This panel closes the back of a hospital robot's welded stainless box and carries its fittings. The frame behind it is 398 mm wide, with 20 mm uprights at both sides. The panel runs 480 mm up, from the floor plate's underside to the deck. Positions are in mm from the middle of the bottom edge, seen from behind (right, up):

| Fitting | Position | Passes through | Screws |
|---|---|---|---|
| Hour meter | −116, 272 | 34.4 × 23.4 | M3, 46 apart, level |
| Mains inlet | 102, 272 | 64.4 × 23.4 | M3, 76 apart, level |
| Charge gauge | 90, 317 | 7.4 × 24.4 | M3, 36 apart, upright |
| Breaker | −58, 279 | 12 round, 10.6 over side flats | – |
| Key switch | 90, 353 | same | – |
| Earth stud | 30, 272 | M4 | – |

Hands plug in a mains lead daily, and the face is wiped with chlorine disinfectant. The robot is overweight. Ten a year.

The panel is flat and full of openings, so one laser program cuts outline and holes together, with no tooling for ten a year. I choose stainless 304: it welds to the box, and a smooth face wipes clean. Chlorine that dries on 304 can pit it, so the robot's instructions must call for a wipe with clean water after each disinfection.

At 1 mm the blank weighs 398 × 480 × 1 mm × 7.93 g/cm³ = 1.5 kg, and 1.5 mm would add 0.76 kg. The frame holds the edges, and 1 mm still takes clinch nuts with 0.9 mm shanks. Six 4.2 mm holes are for those nuts, so the screwed fittings come off from outside without anyone holding a nut behind.

The three windows are 0.6 mm larger than the bodies. The breaker and key-switch holes have two flats, with 0.3 mm of play, so the bushes can't turn when their nuts are tightened. A plain 4 mm hole takes the earth stud. The outline is broken by 0.2 mm on both faces.

The model, in OpenSCAD:

```openscad
// Rear wall, seen from behind. Its y is the height above the ground, so the bottom edge lies at y = 82.

$fn = 96;

EDGE_BREAK = 0.2;  // ground on the cut edges of the large pieces, which aren't tumbled
BOX_W = 400;
WALL_T = 1;
FLOOR_Z = 82;
FRAME_TOP = 562;
FRAME_Y = BOX_W / 2 - WALL_T;
WALL_H = FRAME_TOP - FLOOR_Z;
// x, y, width, height, pitch of the screws
METER = [-116, 354, 56, 28, 46];
INLET = [102, 354, 86, 28, 76];
GAUGE = [90, 399, 12, 44, 36];
BREAKER_AT = [-58, 361];
KEY_AT = [90, 435];
BUSH_D = 12;
BUSH_FLATS = 10.6;
EARTH_AT = [30, 354];
CLINCH_HOLE = 4.2;
eps = 0.01;

function fitting_at(fitting) = [fitting[0], fitting[1]];

// The screws sit at the ends of the longer side.
function fitting_screws(fitting) =
    let (step = fitting[2] > fitting[3] ? [fitting[4] / 2, 0] : [0, fitting[4] / 2])
    [fitting_at(fitting) - step, fitting_at(fitting) + step];

function fitting_window(fitting) =
    fitting[2] > fitting[3]
        ? [fitting[4] - 11, fitting[3] - 4]
        : [fitting[2] - 4, fitting[4] - 11];

FITTING_SCREWS = [for (f = [METER, INLET, GAUGE]) each fitting_screws(f)];

module rounded_rectangle(size, r) {
    offset(r = r)
        square([size[0] - 2 * r, size[1] - 2 * r], center = true);
}

module holes(d, points) {
    for (p = points)
        translate(p)
            circle(d = d);
}

// Section of a bush with two flats, which keep it from turning; with play, its hole.
module double_d(d, flats, play = 0) {
    intersection() {
        circle(d = d + play);
        square([flats + play, 2 * d], center = true);
    }
}

module switch_holes(points) {
    for (p = points)
        translate(p)
            double_d(BUSH_D, BUSH_FLATS, 0.3);
}

// A flat piece with its outline chamfered on both faces.
module panel(size, t) {
    hull() {
        translate([0, 0, t / 2])
            cube([size[0], size[1], t - 2 * EDGE_BREAK], center = true);
        translate([0, 0, t / 2])
            cube([size[0] - 2 * EDGE_BREAK, size[1] - 2 * EDGE_BREAK, t], center = true);
    }
}

module openings() {
    for (fitting = [METER, INLET, GAUGE])
        translate(fitting_at(fitting))
            rounded_rectangle(fitting_window(fitting), 0.5);
    holes(CLINCH_HOLE, FITTING_SCREWS);
    switch_holes([BREAKER_AT, KEY_AT]);
    holes(4, [EARTH_AT]);
}

difference() {
    translate([0, FLOOR_Z + WALL_H / 2, 0])
        panel([2 * FRAME_Y, WALL_H], WALL_T);
    translate([0, 0, -eps])
        linear_extrude(height = WALL_T + 2 * eps)
            openings();
}
```
